Technicians must be able to tell one cable from the next in a full rack. Each data cable therefore carries its type and serial number near both ends.

- Surface: a round PVC jacket, 4.4 mm across, flexible and slightly oily from its plasticiser.
- Lines of print up to 20 mm long, along the cable.
- It stays on while the cable is bent and drawn through bundles, at 0 to 70 °C indoors, for the life of the cable.
- It adds no more than 0.5 mm to the diameter, so that it does not snag.
- It goes on last, after the electrical test, when both plugs are already fitted, so it cannot be threaded on.
- 400,000 a year.

With plugs on both ends the label has to wrap. Adhesive on plasticised PVC cannot be trusted for years, so the film should hold on to itself.

The jacket's circumference is π x 4.4 = 13.8 mm. A blank of 26 x 21.5 mm goes round one and a half times, and the last half turn, about 7 mm, sticks to the label's own back.

The material is white PET film, 0.05 thick, with about 0.01 of adhesive. It prints well and is thin enough to follow the small radius. Two layers on one side and one on the other add about 0.2 mm to the diameter.

The 26 mm length leaves 3 mm beyond each end of a 20 mm line. A plain rectangle is cut on a steel-rule die and wrapped cold.

CAD program (FreeCAD, mm):

```python
"""Label. It goes one and a half times round the cable, and so sticks to its own back."""

import FreeCAD as App
import Part
from FreeCAD import Vector

CABLE_D = 4.4
LABEL_L, LABEL_T, LABEL_HALF_TURNS, LABEL_GLUE = 26.0, 0.05, 3, 0.01


def label_radius(k):
    """Inside the label's k-th half turn: each whole turn lies on the last, and on its adhesive."""
    return CABLE_D / 2 + k * (LABEL_T + LABEL_GLUE) / 2


def half_turns(out):
    """Each half turn's start, the end of its straight, and its arc's middle and end."""
    turns = []
    y = label_radius(0) + out
    for k in range(LABEL_HALF_TURNS):
        heading = (-1) ** (k + 1)
        x, r = heading * LABEL_T, heading * (label_radius(k) + out)
        turns.append((Vector(-x, y, 0), Vector(x, y, 0), Vector(x + r, y + r, 0), Vector(x, y + 2 * r, 0)))
        y += 2 * r
    return turns


inner, outer = half_turns(0), half_turns(LABEL_T)  # its inner and its outer face

profile = []
for start, straight_end, middle, end in inner:
    profile.append(Part.LineSegment(start, straight_end).toShape())
    profile.append(Part.Arc(straight_end, middle, end).toShape())
profile.append(Part.LineSegment(inner[-1][3], outer[-1][3]).toShape())
for start, straight_end, middle, end in reversed(outer):
    profile.append(Part.Arc(end, middle, straight_end).toShape())
    profile.append(Part.LineSegment(straight_end, start).toShape())
profile.append(Part.LineSegment(outer[0][0], inner[0][0]).toShape())

result = Part.Face(Part.Wire(profile)).extrude(Vector(0, 0, LABEL_L))
Part.show(result)
```
